An electric gripper's body needs a middle section, 61 mm high and 54 mm square with R4 corners, that slides up over two motors. Heights count from its lower face.

- Motors: 22 mm diameter, upright, 15 mm from the axis at 45° and 225°. Their plate, 16 × 35.6 mm across the motors' line with R2 corners, and R2.9 fillets into a 22 mm disc at each motor, must pass too.
- Two lead bundles with 4.4 mm sleeves, 18 mm from the axis at -45° and 135°, with room for a loop.
- Cap above: a cavity 45.1 (x) × 48.1 (y) × 7 mm with R3.55 corners, free beyond y = ±16 except for the plate. M3 cone-point screws enter it from both x sides at y = ±19.2, 3.5 mm above the joint.
- Base below: a 45 mm square bay (R12) with a lip 0.8 wide and 1.5 high round it; M2.5 screws at (±23.6, ±17.6) reach 5 mm in.
- Bracket on either x face: M3 screws at 13.2 and 53.2, 3 mm pins at 23.2 and 43.2, on the middle line.
- The bracket may carry the whole 1 kg gripper and 100 N at its head. 1,000 a year.

Everything inside runs straight through, so the hollow is extruded in 6063: two 23 mm bores across a wire way 17.4 mm wide. The motors clear by 0.5 mm and their plate by 0.7 mm along its straight sides, 0.45 mm at its corners and 0.38 mm at its fillets. At 1,000 a year, sawing a profile avoids milling that hollow from solid each time.

The bracket's holes lie where a bore and the wire way part and the wall is about 12 mm thick. An M3 thread 6 mm deep, drilled to 7.5 mm, still leaves 1.4 mm to the motor bore at the nearest point. One pin gets a round hole and the other a slot, which takes up error in their distance.

Two tongues, 6.5 mm high, stand in the cap's cavity. Their conical seats lie 0.15 mm below the screws' axes, so tightening the screws draws the cap down onto the joint.

The lower end is opened to 45 mm square for 8.5 mm, as room for the leads, with a rebate 1.7 mm deep for the base's lip. Both ends and all four sides are milled, then anodised.

CAD program (CadQuery, mm):

```python
"""Housing."""

from math import cos, hypot, radians, sin
import cadquery as cq


def polar(radius, angle):
    return cq.Vector(radius * cos(radians(angle)), radius * sin(radians(angle)), 0)


def four(x, y):
    return [(x, y), (-x, y), (-x, -y), (x, -y)]


PITCH = {2: 0.4, 2.5: 0.45, 3: 0.5, 4: 0.7}
TAP_ROOM = 3  # pitches drilled beyond a blind thread
REAM_STOCK, REAM_ROOM = 0.2, 0.6  # a blind reamed hole is drilled so much smaller and deeper
EDGE, SMALL_LEAD = 0.3, 0.15  # broken edges and lead-ins
FIT = 0.1  # play of lips and tongues
SIDE, CORNER = 54, 4
HOUSING_H = 61
STYLE_DEPTH, STYLE_R = 0.3, 3.5
GROOVE_AT, GROOVE_W = 14.2, 3.7
PANEL_W, PANEL_H = 16.8, 37
BAY, BAY_R, BAY_H = 45, 12, 8.5  # room for the boards, and how far it goes on into the housing
LIP_W = 0.8
LIP_SEAT = 1.7
BASE_SCREWS = four(23.6, 17.6)
SIDE_MOUNT_Z, SIDE_THREADS, SIDE_DOWELS = 33.2, 40, 20  # 2 x M3, a 3 H7 hole and a slot on each side
SIDE_THREAD_DEPTH, SIDE_DOWEL, SIDE_DOWEL_DEPTH, SIDE_SLOT = 6, 3, 4, 4
MOTOR_BORE, WAY_L, WAY_W, CORE_R = 23, 45.5, 17.4, 2  # motor bores and wire ways of the extrusion
TONGUE, TONGUE_R, TONGUE_H, TONGUE_FROM = (45, 48), 3.5, 6.5, 16
BASE_THREAD_DEPTH = 6
CONE_SEAT, CONE_DRAW = 2.8, 0.15  # the seats lie low, so the cone points draw the cap down
CROSS_Y, CROSS_Z = 19.2, 3.5
MODULE = 0.5
WHEEL_TEETH = 40
MOTOR_TEETH = 20
MOTOR_OFFSET, MOTOR_ANGLE = MODULE * (WHEEL_TEETH + MOTOR_TEETH) / 2, 45


def rounded(width, height, radius):
    return cq.Sketch().rect(width, height).vertices().fillet(radius)


def side_face(angle, distance=SIDE / 2):
    """An upright face that looks along the angle: x runs across it and y up."""
    return cq.Workplane(cq.Plane(polar(distance, angle), polar(1, angle + 90), polar(1, angle)))


def tapped(body, face, points, d, depth):
    return (
        body.copyWorkplane(face)
        .pushPoints(points)
        .hole(d, depth)
        .pushPoints(points)
        .hole(d - PITCH[d], depth + TAP_ROOM * PITCH[d])
    )


def bored(body, face, points, d, depth, lead):
    return body.copyWorkplane(face).pushPoints(points).cskHole(d, d + 2 * lead, 90, depth)


def reamed(body, face, points, d, depth, lead=EDGE):
    return (
        bored(body, face, points, d, depth, lead)
        .pushPoints(points)
        .hole(round(d - REAM_STOCK, 1), depth + REAM_ROOM)
    )


def housing_core(height):
    """The hollow of the extrusion: two motor bores across a wire way."""
    bores = (
        cq.Workplane("XY")
        .pushPoints([(-MOTOR_OFFSET, 0), (MOTOR_OFFSET, 0)])
        .circle(MOTOR_BORE / 2)
        .extrude(height)
    )
    return (
        cq.Workplane("XY")
        .slot2D(WAY_L, WAY_W, 90)
        .extrude(height)
        .union(bores)
        .edges("|Z")
        .filter(
            lambda e: abs(abs(e.Center().x) - WAY_W / 2) < 0.01
            and hypot(e.Center().x, e.Center().y) < MOTOR_OFFSET
        )
        .fillet(CORE_R)
        .rotate((0, 0, 0), (0, 0, 1), MOTOR_ANGLE)
    )


housing = (
    cq.Workplane("XY")
    .placeSketch(rounded(SIDE, SIDE, CORNER))
    .extrude(HOUSING_H)
    .faces("<Z or >Z")
    .edges()
    .chamfer(EDGE)
)

# Two tongues that stand in the cap
tongues = (
    cq.Workplane("XY", origin=(0, 0, HOUSING_H))
    .placeSketch(rounded(*TONGUE, TONGUE_R))
    .extrude(TONGUE_H)
    .faces(">Z")
    .edges()
    .chamfer(EDGE)
    .cut(
        cq.Workplane("XY", origin=(0, 0, HOUSING_H))
        .box(SIDE, 2 * TONGUE_FROM, TONGUE_H, centered=(True, True, False))
    )
)
housing = housing.union(tongues).cut(housing_core(HOUSING_H + TONGUE_H))

# Room for the leads, and the seat of the base's lip
for more, depth in ((0, BAY_H), (LIP_W + FIT / 2, LIP_SEAT)):
    housing = housing.cut(
        cq.Workplane("XY")
        .placeSketch(rounded(BAY + 2 * more, BAY + 2 * more, BAY_R + more))
        .extrude(depth)
    )

for angle in (0, 90, 180, 270):
    housing = (
        housing.copyWorkplane(side_face(angle))
        .pushPoints([(-GROOVE_AT, HOUSING_H / 2), (GROOVE_AT, HOUSING_H / 2)])
        .rect(GROOVE_W, HOUSING_H + 2)
        .cutBlind(-STYLE_DEPTH, taper=45)
    )
    if angle in (90, 270):
        housing = (
            housing.copyWorkplane(side_face(angle))
            .center(0, HOUSING_H / 2)
            .placeSketch(rounded(PANEL_W, PANEL_H, STYLE_R))
            .cutBlind(-STYLE_DEPTH, taper=45)
        )

for angle in (0, 180):
    face = side_face(angle)
    threads = [(0, SIDE_MOUNT_Z + z) for z in (SIDE_THREADS / 2, -SIDE_THREADS / 2)]
    housing = bored(housing, face, threads, 3, SIDE_THREAD_DEPTH, SMALL_LEAD)
    housing = tapped(housing, face, threads, 3, SIDE_THREAD_DEPTH)
    housing = reamed(housing, face, [(0, SIDE_MOUNT_Z - SIDE_DOWELS / 2)], SIDE_DOWEL, SIDE_DOWEL_DEPTH)
    for more, depth, taper in ((0, SIDE_DOWEL_DEPTH, 0), (2 * EDGE, EDGE, 45)):
        housing = (
            housing.copyWorkplane(face)
            .pushPoints([(0, SIDE_MOUNT_Z + SIDE_DOWELS / 2)])
            .slot2D(SIDE_SLOT + more, SIDE_DOWEL + more, 90)
            .cutBlind(-depth, taper=taper)
        )
    for y in (-CROSS_Y, CROSS_Y):
        seat = cq.Solid.makeCone(
            CONE_SEAT / 2,
            0,
            CONE_SEAT / 2,
            polar(TONGUE[0] / 2, angle) + cq.Vector(0, y, HOUSING_H + CROSS_Z - CONE_DRAW),
            polar(-1, angle),
        )
        housing = housing.cut(cq.Workplane(obj=seat))

underside = cq.Workplane(cq.Plane(cq.Vector(0, 0, 0), cq.Vector(1, 0, 0), cq.Vector(0, 0, -1)))
housing = tapped(housing, underside, BASE_SCREWS, 2.5, BASE_THREAD_DEPTH)

result = housing
```
